- Flat bottom of a 20 t loader bucket, between its curved heel and its lip.
- Datum: centreline and the heel's front edge, mm.
- Heel plates, 25 thick, meet it at the rear edge beyond 650 from the centreline, flush on both faces. Between them a back wall, 25 thick, stands on it 54 from that edge. The lip, 60 thick, begins 980 further forward.
- Bucket's end plates at 1,620 to each side.
- Ribs stand on it at 195 to 235 and at 610 to 650 from the centreline, both sides. They carry the digging force to the pins.
- Load: 196 kN of rock, at worst all on this plate, dropped and slid over it with every bucket.
- Underside drags over the tunnel floor; wear strips can be welded there.
- Must still be strong when partly worn.
- 60 a year.

Rock slides over this plate with every load, so wear decides the material. I take 450 HB wear steel, although it must be preheated for welding.

The outline is a plain rectangle, 3,240 × 980 mm, cut in one piece so that no seam crosses it. The thickness is 25 mm, the same as the heel's, which makes the joint between them flush inside and out.

The widest field without a rib is 970 mm, from the outer rib to the end plate. With the whole payload on the floor the pressure is 196 kN / 3.18 m² = 62 kPa. A strip across that field then bends with 62 kPa × 0.97² / 8, about 70 MPa. Worn down to 16 mm it would see some 170 MPa, still far below what this steel bears. So a third of the thickness can go before strength becomes a question.

The joints must last as long as the plate. With square edges, a weld that is flush with both faces would have no groove to lie in, and the rock would soon wear it off. So the rear edge beyond 650 mm from the centreline and both ends are bevelled at 45°, 11 mm deep from each face. That leaves a land of 3 mm in the middle, and the weld joins nearly the whole thickness. With 9 mm worn away, it still joins 13 of the 16 mm that are left.

CAD program (OpenSCAD, mm):

```openscad
// Bucket floor. y points to the lip, z up. The origin is on the axis of the pins that the bucket turns on: 520 behind the heel's front edge, 330 above this plate's underside.

$fn = 96;

BUCKET_X = 1620;
SHELL_T = 25;
HEEL = [300, 410];
HEEL_R = 740;
FLOOR_START = 520;
LIP_START = 1500;
FLOOR_B = HEEL[1] - HEEL_R;
HEEL_PLATE_X = 650;  // the heel plates meet the rear edge from here outward
BEVEL = 11;  // for the welds, from each face; a land of 3 is left between

// A plate from -x to x and from y to the lip, t thick about the floor's middle plane.
module plate(x, y, t) {
    translate([-x, y, FLOOR_B + (SHELL_T - t) / 2])
        cube([2 * x, LIP_START - y, t]);
}

union() {
    // both ends and the rear edge
    hull() {
        plate(BUCKET_X, FLOOR_START, SHELL_T - 2 * BEVEL);
        plate(BUCKET_X - BEVEL, FLOOR_START + BEVEL, SHELL_T);
    }
    plate(HEEL_PLATE_X, FLOOR_START, SHELL_T);  // between the heel plates the rear edge stays square
}
```
